This plate joins a cylinder's piston rod to its two guide rods and carries the customer's tool. Measure from the centre of its underside, z toward the tool.

- Piston rod: 15.9 diameter, ends at z = 0; M10 bolt, hexagon head 14 across flats and 5 high, turned by a socket wrench
- Guide rods: 20 diameter at x = ±40, end at z = 1; M10 bolts with an 11.8 shoulder, heads 20 x 4.3
- The rods must be able to settle sideways to their own bearings before tightening
- Tool: four M8 on 96 x 30; no bolt head may stand above the tool face
- Thrust 804 N at the centre, 1.9 kN at a hard stop; side load 197 N, torque 1.97 N m
- Room: 130 x 55, up to z = 15
- 10,000 a year, at low cost

S235 is cheap as a laser-cut blank and stiff enough to stay thin. The plate is 112 x 45 x 8, milled from both sides, ground on the tool face and nickel plated.

Thrust at the centre, held at the tool screws, bends it most beside the centre counterbore. There 23 mm of full thickness remains: half of 804 N x 48 mm / 245 mm³ = 79 MPa. A hard stop makes that 186 MPa, below the yield of S235.

The counterbores are 22 wide, which gives a socket wrench room round the hexagon. They are 4.5 deep over the guides and 5.5 at the centre, so every head sits below the tool face. Under each head 2.5 mm of steel remains.

The guide rods enter 20.15 seats, 1 mm deep, and the centre hole is 10.5 for an M10 bolt. Each rod can therefore find its own line before its bolt is tightened.

The model, in build123d:

```python
"""Plate."""

from build123d import *

GUIDE_PITCH, GUIDE_BORE = 80, 20
GUIDES = [(side * GUIDE_PITCH / 2, 0) for side in (-1, 1)]
EDGE = 0.3  # edge break
LEAD = 0.5  # lead-in chamfer
M8 = (8, 1.25, 6.8, 8.8)
PLATE_W, PLATE_B, PLATE_T, PLATE_R = 112, 45, 8, 1.5
TOOL_PITCH = (96, 30)  # four M8 for the user's tool
CBORE_D, GUIDE_CBORE_DEPTH, CENTRE_CBORE_DEPTH = 22, 4.5, 5.5
GUIDE_SEAT, GUIDE_SUNK = GUIDE_BORE + 0.15, 1  # lets the guide rods be set to their bushes
GUIDE_HOLE, CENTRE_HOLE = 12, 10.5  # the centre bolt floats, so that the piston rod finds its own line
UP = (Align.CENTER, Align.CENTER, Align.MIN)

with BuildPart() as plate:
    with BuildSketch():
        RectangleRounded(PLATE_W, PLATE_B, PLATE_R)
    extrude(amount=PLATE_T)
    with Locations((0, 0, PLATE_T)):
        CounterBoreHole(CENTRE_HOLE / 2, CBORE_D / 2, CENTRE_CBORE_DEPTH)
        with Locations(*GUIDES):
            CounterBoreHole(GUIDE_HOLE / 2, CBORE_D / 2, GUIDE_CBORE_DEPTH)
    chamfer(plate.edges().group_by(Axis.Z)[-1] + plate.faces().sort_by(Axis.Z)[0].outer_wire().edges(), LEAD)
    # Seats for the guide rods
    with Locations(*GUIDES):
        Cylinder(GUIDE_SEAT / 2, GUIDE_SUNK, align=UP, mode=Mode.SUBTRACT)
        Cone(GUIDE_SEAT / 2 + EDGE, GUIDE_SEAT / 2, EDGE, align=UP, mode=Mode.SUBTRACT)
    with Locations((0, 0, PLATE_T)), GridLocations(*TOOL_PITCH, 2, 2):
        CounterSinkHole(M8[0] / 2, M8[3] / 2, counter_sink_angle=90)

result = plate.part
```
